The greased drive at the front of a four-jaw gripper needs a cover, removed about once a month for greasing and otherwise free of load; 1,200 a year, indoors, with some oil mist. It lies flush in a round seat 40.8 mm across and 2.28 mm deep, on four M3 countersunk screws (heads 5.5 mm) on a 30 mm circle. Midway between the screws, four jaw necks 7.97 mm wide pass through it at 90° spacing; closed, their inner ends are 12 mm from the axis, they move 4 mm outward, and they must never touch the cover, while the drive beneath rises to 0.5 mm below the seat.

With no load to carry, the cover can be a flat sheet. Stainless 304 resists the oil mist without a coating. It is laser-cut, then drilled and countersunk in a jig. Metric 304 sheet is sold at 2 and 2.5 mm, not at the seat's 2.28 mm, so the cover is 2 mm thick. In a 2.28 mm seat it would lie 0.28 mm too deep, so the body's designer is asked to make the seat 2 mm deep. The cover then lies flush, and the drive stays 0.5 + 0.28 = 0.78 mm below it.

The disc is 40.2 mm across, 0.3 mm clear all round. Four notches, open to the rim, let the jaws travel outward. They are 8.57 mm wide, 0.3 mm clear on each side of a neck. They start 11.4 mm from the axis, so a closed jaw still stands 0.6 mm away and the cover never becomes its stop.

The screws have 3.4 mm holes, which allow for small errors in position. The 6.4 mm countersinks let the 5.5 mm heads sit just below the face. The underside stays flat, because even with the seat at 2 mm the drive comes within 0.8 mm of it.

CAD program (CadQuery, mm):

```python
"""Cover."""

import cadquery as cq

EDGE = 0.3
JAWS = 4
NECK_SLOT = 8.05
GUIDE_PLAY = 0.08  # as machined; the hard anodising takes up 0.025
COVER_D = 40.2
COVER_THICKNESS = 2  # stock sheet; the body's seat is to be as deep
COVER_GAP = 0.3  # beside a jaw
COVER_END_GAP = 0.6  # to a closed jaw, so that the piston's stop is met first
COVER_HOLE = 3.4
COVER_SINK = 6.4
SCREW_CIRCLE = 30
SCREW_ANGLE = 45
JAW_R = 12
JAW_LENGTH = 20.5
NECK_WIDTH = NECK_SLOT - GUIDE_PLAY  # 8 h9, locates the finger

slot = (
    cq.Workplane("XY")
    .box(JAW_LENGTH, NECK_WIDTH + 2 * COVER_GAP, COVER_THICKNESS, centered=(False, True, False))
    .edges("|Z")
    .fillet(EDGE)
)

cover = (
    cq.Workplane("XY")
    .circle(COVER_D / 2)
    .extrude(COVER_THICKNESS)
    .polarArray(JAW_R - COVER_END_GAP, 0, 360, JAWS)
    .eachpoint(slot.val(), combine="cut")
    .faces(">Z")
    .workplane(origin=(0, 0, COVER_THICKNESS))
    .polarArray(SCREW_CIRCLE / 2, SCREW_ANGLE, 360, JAWS)
    .cskHole(COVER_HOLE, COVER_SINK, 90)
)

result = cover
```
